We need a clamp that holds a watch movement in its case without rattle. Four go in each watch, so 400 a year.

Measure radii from the watch's axis and heights from the back face of the movement's brass plate. That face reaches out to radius 18.3. At radius 17.4 it has an M0.8 tapped hole, in a boss of radius 0.95. The case has a ledge from radius 18.35 to its bore at 19.0, and the ledge's face stands 0.08 mm further back than the plate's. The plate's flange rests on the other side of this ledge, so pressing on the ledge from behind seats the movement.

Each clamp should press the ledge with at least 5 N. The ledge is polycarbonate. The screw has a head 1.3 across and 0.3 high. The case back begins 0.75 mm behind the plate, and clamp and screw head must both fit in that space.

The 0.08 mm step can serve as the spring's travel, so the clamp is a flat strip that the screw bends. It is hard stainless 301, 0.3 mm thick, cut in outline and drilled 0.85 for the screw. With the head it takes 0.6 of the 0.75 mm.

Two arms follow the rim, 1 mm wide. They end at radius 18.2, clear of the ledge; only the tips, from 11 to 14 degrees either side, reach out to 18.85 and bear on it. That leaves 0.15 mm to the bore.

From the screw head to the tip's near edge, where it bears, an arm is about 2.9 mm long. It presses with 3 × 193,000 × 0.00225 × 0.08 / 2.9³ = 4.3 N, so a clamp gives about 8 N. The stress is 1.5 × 193,000 × 0.3 × 0.08 / 2.9² = 830 MPa, which hard strip bears.

The model, in FreeCAD:

```python
"""Casing clamp.

The origin is on the screw's axis, and the watch's axis is at x = -17.4.
The plate's back face is z = -2, and the case back lies towards -Z.
"""

import math

import FreeCAD as App
import Part
from FreeCAD import Vector

CLEAR = 0.85
PLATE_Z = (-2.0, 0)
BORE_R = 19.0
LEDGE_R = 18.35
CASING_R = 17.4
CLAMP_T = 0.3
CLAMP_ARC = (11, 14)
REBATE_R = LEDGE_R - 0.05
RIM_R = 17.1


def polar(radius, angle):
    a = math.radians(angle)
    return Vector(
        radius * math.cos(a) - CASING_R,
        radius * math.sin(a),
        PLATE_Z[0] - CLAMP_T,
    )


def band(inner, outer, start, end):
    mid = (start + end) / 2
    edges = [
        Part.Arc(polar(outer, start), polar(outer, mid), polar(outer, end)).toShape(),
        Part.LineSegment(polar(outer, end), polar(inner, end)).toShape(),
        Part.Arc(polar(inner, end), polar(inner, mid), polar(inner, start)).toShape(),
        Part.LineSegment(polar(inner, start), polar(outer, start)).toShape(),
    ]
    return Part.Face(Part.Wire(edges)).extrude(Vector(0, 0, CLAMP_T))


pad, end = CLAMP_ARC
boss = Part.makeCylinder(0.85, CLAMP_T, Vector(0, 0, PLATE_Z[0] - CLAMP_T))
hole = Part.makeCylinder(CLEAR / 2, CLAMP_T + 2, Vector(0, 0, PLATE_Z[0] - CLAMP_T - 1))

result = (
    band(RIM_R + 0.1, BORE_R - 0.15, -end, end)
    .cut(band(REBATE_R - 0.1, BORE_R, -pad, pad))
    .fuse(boss)
    .cut(hole)
    .removeSplitter()
)
Part.show(result)
```
